- An arm's elbow may swing 140° to each side of straight. This piece ends the swing softly, both ways.
- Datum: the elbow's axis and the top of a 6 mm brake disc that turns with the forearm. The piece rides on the disc, opposite the brake calliper when the arm is straight.
- The disc has two 13.5 mm holes, 163 mm from the axis and 13 mm either side of the centre line.
- The calliper does not turn with the disc. It is 90 mm wide, lies along a radius, and its flat sides begin 3 mm above the disc beyond 135 mm radius.
- Polyurethane buffers, 25 mm across and 30 mm long with M6 studs, are to meet those sides at 150 mm radius.
- The beam that carries the elbow passes over the piece. Fully raised, it comes down to 30 mm above the disc, 185 mm from the axis.
- An operator may lean on the stop with 180 Nm.
- 40 a year, indoors.

Two buffers must meet a calliper squarely at the ends of a 280° swing. At each end the calliper's centre line stands 180 − 140 = 40° from the stop's own. The block therefore has two faces at 40° to its centre line, each 75 mm from the calliper's line: half its width plus the buffer.

180 Nm at 150 mm radius is 1.2 kN on one buffer. A solid block profile-cut from 25 mm S235 plate takes that without a weld or a bend, and backs nearly the whole buffer. The M6 threads lie 13.5 mm above the disc, which keeps the buffers 1 mm off it; they are 12 mm deep.

Two M12 threads run through the block, so screws come up through the disc and nothing stands above the top. All four threads are made in a jig. A hard swing into the stop remains to be tested.

CAD program (CadQuery, mm):

```python
"""Elbow stop. z = 0 on the disc."""

import cadquery as cq

ELBOW_SWING = 140  # to each side of straight
G8, G4, G2, G34 = 9.728, 13.157, 20.955, 26.441  # ISO 228 pipe threads G1/8, G1/4, G1/2, G3/4
DISC_T = 6
CALLIPER_W = 90
ELBOW_STOP_T, ELBOW_STOP_SCREWS = 25, [(-163, y) for y in (-13, 13)]  # a block on the elbow's disc, whose two buffers meet the calliper's sides
ELBOW_BUFFER_R = 150
ELBOW_BUFFER_Z = 16.5
ELBOW_BUFFER_L = 30
PITCH = {4: 0.7, 5: 0.8, 6: 1, 8: 1.25, 10: 1.5, 12: 1.75, 16: 2, 20: 2.5, 24: 3, G8: 0.907, G4: 1.337, G2: 1.814, G34: 1.814}
TAP_DRILL = {4: 3.3, 5: 4.2, 6: 5, 8: 6.8, 10: 8.5, 12: 10.2, 16: 14, 20: 17.5, 24: 21, G2: 19, G34: 24.6}


def turn(angle):
    return cq.Location((0, 0, 0), (0, 0, 1), angle)


def tapped(plane, d, depth):
    """A blind thread, drilled three pitches deeper."""
    thread = cq.Workplane(plane).circle(d / 2).extrude(-depth)
    drill = cq.Workplane(plane).circle(TAP_DRILL[d] / 2).extrude(-(depth + 3 * PITCH[d]))
    return thread.union(drill)


def stop_face(side, x=ELBOW_BUFFER_R, z=ELBOW_BUFFER_Z):
    """A place on one of the elbow stop's two faces, which stand parallel to the calliper's side at the end of the swing."""
    face = cq.Plane(origin=(x, -side * (CALLIPER_W / 2 + ELBOW_BUFFER_L), z), xDir=(1, 0, 0), normal=(0, side, 0))
    return cq.Plane(turn(-side * ELBOW_SWING) * cq.Location(face))


half = [stop_face(1, ELBOW_BUFFER_R + x).origin.toTuple()[:2] for x in (-36, 14)] + [(-184, -22)]
part = (
    cq.Workplane("XY")
    .polyline(half + [(x, -y) for x, y in half[::-1]])
    .close()
    .extrude(ELBOW_STOP_T)
    .faces(">Z")
    .workplane(origin=(0, 0, 0))
    .pushPoints(ELBOW_STOP_SCREWS)
    .hole(12)
)
for side in (1, -1):
    part = part.cut(tapped(stop_face(side, z=ELBOW_BUFFER_Z - DISC_T / 2), 6, 12))

result = part
```
